- Job: shield the ropes inside a powered knee joint, and stop its arm at both ends of travel.
- Datum: knee axis; x forward, y up, z outward from the joint's middle.
- Back plate at z = -9 and cover at z = 9. Both have a 52 mm radius at the lower front (x over 11) and 45 mm elsewhere; above the axis they also fill x = -11 to 52.
- Pulley: 80 mm across. Its arm, 22 wide and 16.2 thick, swings rearwards 145 deg from straight down.
- A block begins at y = 55.
- Idler 26 across at (23, 49), z = 0 to 7; below it a 14 mm collar.
- Ropes, 1.5 mm: one at x = 39, z = -3; one at x = 35, z = 3, down to the idler.
- Dowel, 4 mm, at (17.4, -43.1). M3 screws pass at (-4, 48), (46, 30), (41.1, -21.8) and (26.7, -38.1); an M3 screw tip enters 2 mm at (26.5, 36).
- Load: 15 N m at either stop. Five a year.

The stops decide this part. I print it in ABS, flat and solid, with the rope ways facing up.

The inside radius is 41 mm, 1 mm clear of the pulley. That leaves an 11 mm wall at the lower front, where the straight arm lands on about 10 mm of face. At full bend the wall is only 4 mm, and rounding leaves about 3 mm of contact. There the force is 15 / 0.041 = 366 N on roughly 3 x 16 mm, or 7.6 MPa, which solid ABS carries.

The dowel's hole is 4.2 mm and lies close behind the straight stop, so the dowel takes that push rather than the screws in their 3.4 mm holes.

A pocket from z = -1 outward gives the idler at least 1 mm of room and lets the flexion rope through. The extension rope has its own 3 mm way. A 14.6 mm slot, open at the top, clears the idler's collar.

CAD program (OpenSCAD, mm):

```openscad
// Knee guard. Covers the ropes where they run onto the pulley; its two ends stop the arm at straight and at full flexion.

$fn = 96;
eps = 0.01;

KNEE_RANGE = 145; // from the straight leg
CLEAR_3 = 3.4; // clearance hole, ISO 273
PLAY = 0.2; // of a printed hole on what it takes
EDGE = 0.3;
DISC_R = 45;
LOBE_R = 52;
KNEE_TOP = 70;
SEAM = 55;
ARM_W = 22;
ARM_L = 88;
GUARD_R = 41;
GUARD_T = 18;
ROPE_R = 39;
GROOVE_Z = 3; // flexion groove outside, extension groove inside
FLEXION_X = 35;
SHAFT_COLLAR = 14;
IDLER_R = 12;
IDLER_D = 26;
IDLER_Y = 49;
IDLER_W = 6;
DOWEL_D = 4;
WALL_R = 46.5; // screws in the middle of the guard's wall
LEAD_CLIP_AT = [36, 36];
LEAD_CLIP_REACH = 9.5;

function polar(radius, angle) = radius * [cos(angle), sin(angle)];

HALF_GUARD = GUARD_T / 2;
HALF_ARM = ARM_W / 2;
IDLER_AT = [FLEXION_X - IDLER_R, IDLER_Y];
IDLER_Z = GROOVE_Z - IDLER_W / 2;
IDLER_FLOOR = IDLER_Z - 1;
DOWEL_AT = polar(WALL_R, -68);
GUARD_SCREWS = [[-4, 48], [46, 30], polar(WALL_R, -28), polar(WALL_R, -55)];
LEAD_SCREW_AT = [LEAD_CLIP_AT.x - LEAD_CLIP_REACH, LEAD_CLIP_AT.y];

module span(x0, x1, y0, y1, z0, z1) {
    translate([x0, y0, z0])
        cube([x1 - x0, y1 - y0, z1 - z0]);
}

module hole(at, d) {
    translate([at.x, at.y, -HALF_GUARD - eps])
        cylinder(d = d, h = GUARD_T + 2 * eps);
}

module knee_outline() {
    intersection() {
        circle(LOBE_R, $fn = 360);
        translate([HALF_ARM, -LOBE_R])
            square(LOBE_R);
    }
    circle(DISC_R, $fn = 360);
    translate([-HALF_ARM, 0])
        square([LOBE_R + HALF_ARM, KNEE_TOP]);
}

// The waste outside a fillet r, where the side of the hanging arm meets the rim
module corner_waste(rim, r) {
    x = HALF_ARM + r;
    c = [x, -sqrt(pow(rim - r, 2) - x * x)];
    difference() {
        polygon([
            c,
            [HALF_ARM - 1, c.y],
            [HALF_ARM - 1, -rim],
            c * (rim + 1) / (rim - r)
        ]);
        translate(c)
            circle(r);
    }
}

module guard_outline() {
    difference() {
        knee_outline();
        translate([-LOBE_R - 1, SEAM])
            square([2 * LOBE_R + 2, KNEE_TOP]);
        circle(GUARD_R, $fn = 360);
        for (flexion = [0, KNEE_RANGE / 2, KNEE_RANGE]) // the arm's sweep
            rotate(-flexion)
                translate([-HALF_ARM, -ARM_L])
                    square([ARM_W, ARM_L]);
        polygon([
            [0, 0],
            for (k = [4 : -1 : 0]) polar(ARM_L, -90 - KNEE_RANGE * k / 4)
        ]);
        corner_waste(LOBE_R, 1);
        rotate(-KNEE_RANGE)
            mirror([1, 0])
                corner_waste(DISC_R, 0.8);
    }
}

difference() {
    translate([0, 0, -HALF_GUARD])
        linear_extrude(GUARD_T)
            guard_outline();

    // the idler's pocket
    span(IDLER_AT.x - IDLER_D / 2 - 1, ROPE_R + 1.5, 0, SEAM + eps, IDLER_FLOOR, HALF_GUARD + eps);

    // the extension rope's way, and its mouth
    span(ROPE_R - 1.5, ROPE_R + 1.5, 0, SEAM + eps, -GROOVE_Z - 2, 0);
    span(0, ROPE_R, 0, 24, -GROOVE_Z - 2, 0);

    for (at = [each GUARD_SCREWS, LEAD_SCREW_AT])
        hole(at, CLEAR_3);
    hole(DOWEL_AT, DOWEL_D + PLAY);

    // room for the idler pin's collar
    translate([0, 0, -HALF_GUARD - eps])
        linear_extrude(HALF_GUARD + eps)
            hull()
                for (y = [IDLER_AT.y, 2 * SEAM - IDLER_AT.y])
                    translate([IDLER_AT.x, y])
                        circle(d = SHAFT_COLLAR + 2 * EDGE);
}
```
